- Each end of a gas spring hangs on one of these. The spring balances a swinging frame and pulls with 400 N.
- At each end two steel lugs, 4.76 mm thick, stand 13.7 mm apart. Their holes are 10.2 mm.
- Between the lugs sits the spring's eye, 12 mm thick, or a 12.7 mm steel neck. Both have 10 mm holes.
- The eye turns slowly on the pin as the frame moves.
- Gas springs wear out, so a mechanic must be able to change one on site with simple tools.
- Four per machine, 600 a year, in the open all year round.

400 N in double shear over a 10 mm pin is under 3 MPa, and the pressure in the eye is about the same. Strength doesn't decide anything here; fit, rust and easy removal do.

The pin is turned from C45. Its shank is 9.95 mm, to slide into the 10 mm eye. A 4 mm thick head, 16 mm across, stops it on one side. On the other a groove of 8 mm diameter takes a standard E-clip, which a screwdriver removes.

From head to groove is 24.2 mm. The lugs measure 23.2 mm outside, so the pin has 1 mm of end play and can't bind. Beyond the groove 3 mm remain to back the clip, with a tapered tip that finds the second lug.

At this pressure the slow turning needs neither hardening nor chrome. Zinc plating keeps rust off the head, the groove and the tip. Under the turning eye it wears through in time, so the shank is greased when it goes in and again at each service; otherwise it could rust fast in the eye.

The part in FreeCAD (millimetres):

```python
"""Strut pin."""

import FreeCAD as App
import Part
from FreeCAD import Vector

PIN = 16
SMALL_PIN = 10
PLAY, UNDER_CHROME = 0.05, 0.08  # off a running shaft, and off one that is chromed after grinding


def half_section(*points):
    """The (radius, z) outline that is revolved about z."""
    corners = [Vector(r, 0, z) for r, z in points]
    return Part.Face(Part.makePolygon(corners + corners[:1]))


CLIPS = {PIN: (12, 23, 1.3), SMALL_PIN: (8, 16, 1.0)}  # DIN 6799: groove, outside, thickness
STRUT_SPAN = 24.2
PIN_SHANK = {PIN: PIN - UNDER_CHROME, SMALL_PIN: SMALL_PIN - PLAY}
size = SMALL_PIN
span = STRUT_SPAN

r, (groove, _, clip) = PIN_SHANK[size] / 2, CLIPS[size]
past = -span - clip - 0.05
pin = half_section(
    (0, 4), (r + 2, 4), (r + 3, 3), (r + 3, 0), (r, 0), (r, -span),
    (groove / 2, -span), (groove / 2, past), (r, past),
    (r, past - 2.2), (r - 0.8, past - 3), (0, past - 3),
).revolve(Vector(0, 0, 0), Vector(0, 0, 1), 360)

result = pin
Part.show(result)
```
